A child starts and stops a toy with one push on this part, which passes the push to a switch under the deck. All heights are from the top of the switch's plunger, released.
- Plunger tip: oblong, 3 x 2 mm and 2 mm high, on the button's centre. It travels 2 mm, at 2 to 4 N, and is the only thing that carries the button.
- Switch body: 5.8 mm square, its top at -4.8 mm.
- Deck: an oval opening of 23.6 x 11.8 mm, flared at 45 degrees to 25.2 x 13.4 mm at its underside, its underside at +1.0 mm, the dished surface round it at +5.4 mm. The part mustn't come out upward.
- An indicator on the board below must show through, near the rear edge.
- It must not turn or tip when pressed at one end.
- 100,000 a year.

The plunger's tip is oblong, so it can stop the button from turning. A hollow stem takes it in a 2.94 x 1.94 mm socket, a light press up to a step, which also keeps the cap level.

The cap is a 23 x 11.2 mm oval, 0.3 mm clear of the opening all round, and stands 0.5 mm above the dish. A flange of 26 x 14.2 mm lies under the deck, reaches 0.4 mm past the opening's flare all round and holds it in. Pressed fully, the stem's end is still 0.9 mm above the switch body.

It is moulded in ABS. The top is 1.2 mm thick and the sides and the stem round its socket about 1.1 mm; the stem is cored above its socket to keep it from becoming a thick lump behind the visible face. The step leaves the stem's two ends 1.7 mm thick there, so a faint sink mark may show on the top. The mould parts under the flange, where the gate is hidden too. A 1.2 mm pinhole sits 3.6 mm behind the centre, between stem and wall, so light from below reaches it.

CAD program (OpenSCAD, mm):

```openscad
// Button. Its top faces +z and its rear +y; the released plunger's top, from which the brief counts heights, is at z = 43.6.

$fn = 96;

DRAFT = 1;
TOP = 50;
BUTTON_L = 23;
BUTTON_W = 11.2;
BUTTON_TOP = 49.5;
BUTTON_SEAT = 44.6;
BUTTON_FILLET = 0.3;
PINHOLE_D = 1.2;
PINHOLE_Y = 3.6;
BOARD_Z = 32;
BOARD_SIZE = [56, 25, 1.6];
BOARD_TOP = BOARD_Z + BOARD_SIZE[2];
PLUNGER_TIP = [3, 2, 2];
PLUNGER_TOP = 10;
eps = 0.01;

seat = BOARD_TOP + PLUNGER_TOP;
length = PLUNGER_TIP[0];
width = PLUNGER_TIP[1];
height = PLUNGER_TIP[2];

// Extrudes a rounded plan from the height wide to the height narrow, where its draft has made it smaller.
module drafted(length, width, corner, wide, narrow, draft = DRAFT) {
    h = abs(narrow - wide);
    translate([0, 0, wide])
        rotate([narrow < wide ? 180 : 0, 0, 0])
            hull()
                for (x = [-1, 1], y = [-1, 1])
                    translate([x * (length / 2 - corner), y * (width / 2 - corner), 0])
                        cylinder(h = h, r1 = corner, r2 = corner - h * tan(draft));
}

module drafted_oval(length, width, wide, narrow) {
    drafted(length, width, width / 2, wide, narrow);
}

// A sharp-cornered plan that gets smaller on its way up.
module drafted_block(length, width, low, high, draft) {
    loss = 2 * (high - low) * tan(draft);
    translate([0, 0, low])
        linear_extrude(height = high - low, scale = [1 - loss / length, 1 - loss / width])
            square([length, width], center = true);
}

// The drafted cap with its top edge rounded.
module cap() {
    r = BUTTON_W / 2;
    arc_z = BUTTON_TOP - BUTTON_FILLET;
    arc_r = r - (arc_z - BUTTON_SEAT) * tan(DRAFT) - BUTTON_FILLET / cos(DRAFT);
    steps = 16;
    profile = concat(
        [[0, BUTTON_SEAT - eps], [r, BUTTON_SEAT - eps], [r, BUTTON_SEAT]],
        [for (i = [0 : steps])
            let (a = DRAFT + (90 - DRAFT) * i / steps)
            [arc_r + BUTTON_FILLET * cos(a), arc_z + BUTTON_FILLET * sin(a)]],
        [[0, BUTTON_TOP]]
    );
    hull()
        for (x = [-1, 1])
            translate([x * (BUTTON_L - BUTTON_W) / 2, 0, 0])
                rotate_extrude()
                    polygon(profile);
}

module shell() {
    difference() {
        union() {
            cap();
            drafted_oval(BUTTON_L + 3, BUTTON_W + 3, BUTTON_SEAT - 1.1, BUTTON_SEAT);
        }
        drafted_oval(BUTTON_L - 2.2, BUTTON_W - 2.2, BUTTON_SEAT - 1.1 - eps, BUTTON_TOP - 1.2);
        translate([0, PINHOLE_Y, BUTTON_SEAT])
            cylinder(h = TOP - BUTTON_SEAT, d = PINHOLE_D);
    }
}

difference() {
    union() {
        shell();
        // the stem is pressed on the plunger's oblong tip, up to a step, which clocks the cap and keeps it level
        drafted(length + 2.2, width + 2.2, 1, BUTTON_TOP - 1.2 + eps, seat - height + 0.1, 0.6);
    }
    translate([0, 0, seat - height / 2])
        cube([length - 0.06, width - 0.06, height], center = true);
    // lead-in for the tip
    drafted_block(length + 0.54 + 2 * eps, width + 0.54 + 2 * eps,
                  seat - height + 0.1 - eps, seat - height + 0.4 + eps, 45);
    drafted_block(length - 1.2, width - 0.06, seat - eps, BUTTON_TOP - 1.2, 0.6);
}
```
